A 120 g walking robot needs a pair of feet, 600 single ones a year, for use on dry indoor tables. Measured from the robot's midline and its fore-and-aft centre, each foot carries an ankle servo lying on its 24 x 20 mm side, from 7.5 to 31.5 mm out and from 8 mm ahead to 12 mm behind; the roll axis is 13 mm out and 6 mm above the foot's top face. When the robot stands on one foot its centre of mass is about 12 mm out and must lie at least 5 mm inside the sole's edge, while the servo can hold 65 N mm at most and stalls at 130. In a stride the gap between the two feet shrinks by 3.4 mm, and neither foot may reach beyond 60 mm from the midline.

The foot is a flat plate of 2.5 mm plywood, routed in one pass. Plywood is light and cheap, and epoxy holds the servo's flat side on it without any holes.

The plate is 48 mm wide, from 3.5 to 51.5 mm out. The inner edge leaves 7 mm between the feet, so 3.6 mm remains at the narrowest point of a stride, and the centre of mass lies about 8 mm inside it. The outer edge is 38.5 mm from the roll axis. The whole weight there asks 1.18 x 38.5 = 45 N mm of the servo, under the 65 allowed.

A length of 70 mm gives 35 mm of support ahead and behind. At stall the plate bends by 130 N mm over a section of 70 x 2.5² / 6 = 73 mm³, less than 2 MPa, so it needs no ribs. The corners are clipped by 5 mm, which leaves no right-angled points.

CAD program (CadQuery, mm):

```python
"""Foot. The origin lies in the middle of its underside, 27.5 mm out from the robot's midline; x runs across the robot."""

import cadquery as cq

PLY = 2.5
FOOT_W = 48
FOOT_L = 70
FOOT_CLIP = 5

foot = (
    cq.Workplane("XY")
    .rect(FOOT_W, FOOT_L)
    .extrude(PLY)
    .edges("|Z")
    .chamfer(FOOT_CLIP)
)

result = foot
```
